- Holds up a pool cleaner's rubber track at its highest point, on the side without a motor. Datum: middle of the track's width, on the roller's axis.
- Pin: fixed, stainless, 8 mm.
- End stops: 17.3 mm to the inner side, 13 across; 17.5 to the outer, 10.5 across.
- Track: 28 wide, inner face to run at radius 21.1. Half-round guide teeth, 4 wide and 3.5 high, run along its middle and must keep it on the roller.
- Track tension 19 N; both runs leave about 15 degrees below level. Speed about 60 rpm, both ways.
- Under water with grit, unlubricated.
- 20,000 a year.

The load is small: two runs of 19 N at 15 degrees press with about 10 N. What counts is running on a wet steel pin without grease, so I choose acetal, and mould it.

The rim has a radius of 21.05 and carries the full 28 mm of track. A groove 5 mm wide in its middle goes down to radius 17, which leaves 0.6 mm under the guide teeth and 0.5 beside them, but only about 0.3 at the edges of their tips, where the groove's corners are rounded to 1.2. Its walls keep the track on.

A solid roller would sink and cool slowly. So a thin rim, a 2.5 mm web and a slim hub make up the body, hollow from both sides. The hub is 34 mm long, longer than the rim, so only its small ends touch the stops, with 0.8 mm of play in all. The bore is 8.2 in the middle and widens to both ends. The gate sits on the end of a small rib beside the hub, away from track and thrust faces. Two slides form the groove.

CAD program (CadQuery, mm):

```python
"""Large roller. Holds the idle track up at the peak."""

import cadquery as cq

DRAFT = 0.6  # degrees, on the gate's rib
WALL = 2.5  # web
ROOT = 1.2
GROOVE_W = 5
TRACK_W = 28
TRACK_PEAK_R = 21.1
GUIDE_H = 3.5
PULLEY_HUB = 17
GATE_RIB = (2.6, 12.5)
IDLE_PIN_D = 8

rim, groove, edge = TRACK_PEAK_R - 0.05, TRACK_PEAK_R - GUIDE_H - 0.6, GROOVE_W / 2
half = [(IDLE_PIN_D / 2 + 0.28, PULLEY_HUB), (6.4, PULLEY_HUB), (6.6, WALL / 2), (groove - 2.4, WALL / 2), (groove - 2.2, edge + 2.2), (rim - 2.6, edge + 2.4),
        (rim - 2.4, TRACK_W / 2), (rim - 0.12, TRACK_W / 2), (rim, edge + 0.1), (groove, edge)]
waist = (IDLE_PIN_D / 2 + 0.1, 0)

# A half section through the z axis, from (radius, z) points, rounded at the web and the groove
profile = (
    cq.Sketch()
    .polygon([waist, *half, *[(r, -z) for r, z in half[::-1]], waist])
    .vertices(cq.selectors.BoxSelector((5, -edge - 3, -1), (rim - 1, edge + 3, 1)))
    .fillet(ROOT)
)
roller = cq.Workplane("XZ").placeSketch(profile).revolve(360, (0, 0, 0), (0, 1, 0))

rib_length = GATE_RIB[1] - IDLE_PIN_D / 2 - 1
rib = (
    cq.Workplane("XY")
    .center(0, GATE_RIB[1] - rib_length / 2)
    .rect(GATE_RIB[0], rib_length)
    .extrude(PULLEY_HUB, taper=DRAFT)
)

result = roller.union(rib)
```
